Two 26 mm ball bearings sit on a shaft, with their facing sides 16 mm apart. The whole group is pushed by hand into a 26 mm bore, against a spring of about 60 N. The push acts on the rear outer ring. If it grows hard, something must pass it to the front outer ring before the balls dent their tracks.

In service the same spring preloads the bearings, and this piece must then carry nothing.

Between the bearings the shaft is 12 mm in diameter and turns. The inner rings turn too and are 15.1 mm across. The outer rings have solid steel faces only from 22.6 mm outward; inside that lie soft seals. The piece goes on before the second bearing and must stay roughly centred until the bore takes over, whose mouth forgives about 0.5 mm. It is dry and sealed in there. One per unit, 300 units a year.

The piece works only during fitting, so plain 6061, turned and left bare, is enough.

It is 15.75 mm long in a 16 mm gap. The 0.25 mm keeps it free under preload; a hard fitting push closes the gap, and the sleeve takes over.

Outside it is 25.9, to slide in the 26 mm bore. Its ends are bored to 23 mm, so they touch only the rings' steel and clear the soft seals and the turning inner rings. With broken edges, about 65 mm² is left in contact, and even 500 N makes only 8 MPa.

A thin tube alone would drop onto the shaft and miss the bore. A 3 mm web in the middle, with a 12.5 mm hole, rides on the 12 mm shaft and keeps the sleeve within 0.25 mm of the axis. Chamfers of 1 mm help it over the shaft's end. Once in the bore, the sleeve is centred there and the web runs clear.

CAD program (build123d, mm):

```python
"""Spacer sleeve."""

from build123d import *

EDGE_BREAK = 0.3
BEARING_D = 26
BEARING_W = 8
BEARING_SPAN = 24
SHOULDER_D = 12
SLEEVE_D, SLEEVE_BORE, SLEEVE_L = BEARING_D - 0.1, 23, BEARING_SPAN - BEARING_W - 0.25  # free under preload, bears under a fitting push
SLEEVE_PILOT, SLEEVE_WEB, SLEEVE_LEAD = SHOULDER_D + 0.5, 3, 1  # its web rides on the 12 mm shaft until the 26 mm bore centres it
ON_BASE = (Align.CENTER, Align.CENTER, Align.MIN)


def both_ends(length):
    """The planes at z = 0 and z = length, both facing out."""
    return Plane.XY.rotated((180, 0, 0)), Plane.XY.offset(length)


def end_face(piece, end):
    """The front (0) or rear (-1) face of a piece in the making."""
    return piece.faces().filter_by(Plane.XY).sort_by(Axis.Z)[end]


with BuildPart() as sleeve:
    Cylinder(SLEEVE_D / 2, SLEEVE_L, align=ON_BASE)
    with Locations(*both_ends(SLEEVE_L)):
        CounterBoreHole(SLEEVE_PILOT / 2, SLEEVE_BORE / 2, (SLEEVE_L - SLEEVE_WEB) / 2)
    chamfer(sleeve.edges().filter_by(GeomType.CIRCLE).group_by(SortBy.RADIUS)[0], SLEEVE_LEAD)
    chamfer(end_face(sleeve, 0).edges() + end_face(sleeve, -1).edges(), EDGE_BREAK)

result = sleeve.part
```
